Two coils of different phases can lie side by side in one stator slot, with up to 460 V class voltage between them. Once winding is done, a separator goes in.

- Free gap between the coils: 1.4 mm, along the slot's middle plane.
- Radially it is open to the 30 mm stator bore, which must stay clear for the rotor. The slot's insulation, its liner, ends at radius 22.98 mm; toward the bore the liner's two lips leave the same 1.4 mm open.
- The insulation in the slot is 79.95 mm long.
- It is pushed in endwise by hand past finished coils, then locked by potting resin.
- Temperature 125 °C, with short peaks to just under 160 °C.
- Twelve per motor, 60,000 a year.

This is a flat barrier that only has to fill a gap and survive being pushed in. PET sheet 1 mm thick, cut on a steel-rule die, does that for very little money. It is stiff enough to push through 80 mm of slot, and leaves 0.2 a side in the 1.4 gap for uneven turns and for resin.

It is 7.8 wide: from radius 15, level with the bore, to 22.8, just short of the slot's insulation. The two coils are parted over their full depth and the slot mouth is nearly closed. Its length equals that of the insulation, so the barrier also covers the coils where they leave the core.

R1 corners keep the leading end from catching enamel. The heat is near what PET bears for long, and the short peaks go well past it, so ageing in the resin should be tested.

The part in build123d (millimetres):

```python
"""Slot wedge."""

from functools import cache
from build123d import *

STATOR_BORE = 30
SHEET = 0.35
SHEETS = 217
STACK_L = SHEET * SHEETS
LINER_OVER = 2
LINER_L = STACK_L + 2 * LINER_OVER
WEDGE_T = 1
WEDGE_FROM = STATOR_BORE / 2
WEDGE_W = 7.8
WEDGE_R = 1


@cache
def make_slot_wedge():
    """It stands in the middle of a slot, on +x, and closes the gap between the liner's lips."""
    with BuildPart() as wedge:
        with BuildSketch(Plane.XZ):
            with Locations((WEDGE_FROM, 0)):
                RectangleRounded(WEDGE_W, LINER_L, WEDGE_R, align=(Align.MIN, Align.MIN))
        extrude(amount=WEDGE_T / 2, both=True)
    return wedge.part


result = make_slot_wedge()
```
